- Function: hang a load module from its chain anchor and let it turn by hand.
- Datum: lower face of the thrust bearing, heights upwards.
- Bearing: 20 x 35 x 10 mm, from 0 to 10; the lower washer, 3 mm thick with 0.3 mm corners, belongs to the shaft.
- Bush: 19.93 mm bore as fitted, from 10.5 to 23.
- Lip seal for a 16 mm shaft: from 25.5 to 29.5.
- Chain anchor: foot at 34.5, socket 16 mm wide and 24 mm deep. Two 6 mm pins cross it at 47.5, 8 mm either side of the axis, and carry the load.
- Below the bearing: a 36 mm chamber, closed by a lid at −7. The shaft rests on this lid when the chain is slack.
- Load: 4.44 kN along the axis, with 390 N sideways at height 106 when the module leans.
- Greased, indoors; 200 a year.

A one-piece head under the bearing leaves no nut that turning could loosen. The head is 32 mm across and 6.7 mm thick, which leaves 0.3 mm end play above the lid.

The 20 mm seat is only 4 mm long, enough for the lower washer, and its R0.3 root clears the washer's corner. Above it the journal drops to 19.88 mm, for 0.05 mm play in the bush.

The stem is 15.85 mm, with two 6.2 mm side notches for the pins. They leave 145 mm², or 31 MPa at 4.44 kN. Bending governs, and most at the notches, where the stem is 9.8 mm wide and its section modulus 222 mm³. When the module leans towards a pin, 58.5 mm below the side force, this gives 390 × 58.5 / 222 = 103 MPa, or 134 MPa with the tension. At the stem's root, 82 mm below the side force, it is 390 × 82 / 391 = 82 MPa, plus 22 MPa of tension. A 1 mm radius eases that corner.

Turned 42CrMo4 is milled for the notches, then hardened and ground, because the journal runs in bronze and the pins press on the notches.

The model, in CadQuery:

```python
"""Swivel shaft. The origin lies on the underside of its head, 6.7 mm below the bearing's lower face."""

import cadquery as cq

HOUSING_Z = 167
NEST_PINS_Z = 249.5
LEAD_IN = 0.5
STEM_D = 15.85
SOCKET_LEAD = 1
STEM_PAST_PINS = 10
PIN_X = 8
NOTCH_D = 6.2
BEARING_BORE = 20
BEARING_H = 10
BEARING_R = 0.3  # its washers' corners to ISO 104, and the largest radius that their seats may have
BEARING_SEAT_L, SHOULDER_AT = 4, 45
WEB_AT = 58
PRESS = 0.07
RUNNING = 0.05
END_PLAY = 0.3
JOURNAL_D = BEARING_BORE - PRESS - RUNNING  # the bush closes by its interference
LID_Z = HOUSING_Z + 1
LID_L = 27
SHAFT_Z = LID_Z + LID_L + END_PLAY
BEARING_Z = HOUSING_Z + SHOULDER_AT - BEARING_H
SHAFT_HEAD_D, SHAFT_HEAD_H = 32, BEARING_Z - SHAFT_Z
JOURNAL_END = HOUSING_Z + WEB_AT + 1 - SHAFT_Z
SHAFT_PINS = NEST_PINS_Z - SHAFT_Z
SHAFT_L = SHAFT_PINS + STEM_PAST_PINS
SHAFT_OUTSIDE = [
    (SHAFT_HEAD_D, 0, 1), (SHAFT_HEAD_D, SHAFT_HEAD_H, LEAD_IN),
    (BEARING_BORE, SHAFT_HEAD_H, -BEARING_R), (BEARING_BORE, SHAFT_HEAD_H + BEARING_SEAT_L),
    (JOURNAL_D, SHAFT_HEAD_H + BEARING_SEAT_L + 1), (JOURNAL_D, JOURNAL_END, LEAD_IN),
    (STEM_D, JOURNAL_END, -1), (STEM_D, SHAFT_L, SOCKET_LEAD),
]


def half_section(outline):
    """The face between the z axis and a turned outline."""
    start = (0, outline[0][1])
    section = cq.Sketch().polygon(
        [start, *[(d / 2, z) for d, z, *_ in outline], (0, outline[-1][1]), start]
    )
    for d, z, size in (corner for corner in outline if len(corner) == 3):
        section.reset().vertices(cq.selectors.NearestToPointSelector((d / 2, z, 0)))
        if size > 0:
            section.chamfer(size)
        else:
            section.fillet(-size)
    return section.reset()


def stem_notches(z):
    return (
        cq.Workplane("XZ")
        .pushPoints([(-PIN_X, z), (PIN_X, z)])
        .circle(NOTCH_D / 2)
        .extrude(STEM_D, both=True)
    )


shaft = (
    cq.Workplane("XZ")
    .placeSketch(half_section(SHAFT_OUTSIDE))
    .revolve(360, (0, 0, 0), (0, 1, 0))
    .cut(stem_notches(SHAFT_PINS))
)

result = shaft
```
